- This piece passes a track tensioner's thrust to the two legs that hold the front idler's axle.
- Datum: the tensioner's axis, at the face where its ram bears.
- Ram: an 80 mm flange with a spigot 30 mm in diameter and 20 mm long, and two M8 threads 31 mm to either side.
- Legs: inner faces 179 mm apart, 100 mm high, centred on the axis.
- Thrust: 40 kN when the tensioner's recoil spring begins to give, and somewhat more as it is pressed back.
- The yoke slides back by up to 48 mm. A roller of 95 mm radius then passes beneath; its centre lies 34 mm behind the datum's place at rest and 135 mm below the axis.
- Guide rails on the frame start 51.5 mm above the axis, with inner faces 180 mm apart.
- Mud and water. 60 needed a year.

The bridge is a short beam, pushed in the middle and held at both ends. The roller decides its lower edge: at 35 mm below the axis it passes 5 mm clear, while an edge level with the legs, at 50 mm, would strike. I add the height above instead, up to 65 mm, which makes 100 mm in all. The upper corners are cut back by 25 mm to clear the rails.

With the thrust spread over the ram's flange, the bending moment is about 1.4 kN·m. Through the spigot hole 69 mm of height remains, so 25 mm plate sees 1.4 × 10⁶ / (69 × 25² / 6) = 195 MPa. S355 carries that, with 150 MPa in hand for the spring's further rise, and welds well to the legs.

It is a flat laser-cut plate. The two bolt holes are drilled, as 9 mm is too narrow for a clean laser cut through 25 mm. The spigot hole is 31 mm and the two bolt holes 9 mm, so the ram still fits after welding has moved things a little.

The part in CadQuery (millimetres):

```python
"""Yoke bridge. Its upper corners are cut back to pass the rails.
The ram bears on the face at z = 25, where the brief's datum lies; y points up."""

import cadquery as cq

CLEAR = {3: 3.2, 5: 5.5, 6: 6.6, 8: 9, 10: 11, 12: 13.5, 16: 17.5}
THRUST_T = 25
ADJUSTER_SPIGOT = 30
YOKE_H = 100
ADJUSTER_BOLTS = [(s * 31, 0) for s in (-1, 1)]
YOKE_GAP = 179


def thrust_plate(half):
    return (
        cq.Workplane("XY")
        .polyline(half + [(-x, y) for x, y in half[::-1]])
        .close()
        .pushPoints([(0, 0)])
        .circle((ADJUSTER_SPIGOT + 1) / 2)
        .pushPoints(ADJUSTER_BOLTS)
        .circle(CLEAR[8] / 2)
        .extrude(THRUST_T)
    )


side, top = YOKE_GAP / 2, YOKE_H / 2 + 15

result = thrust_plate([(side, -35), (side, top - 25), (side - 25, top)])
```
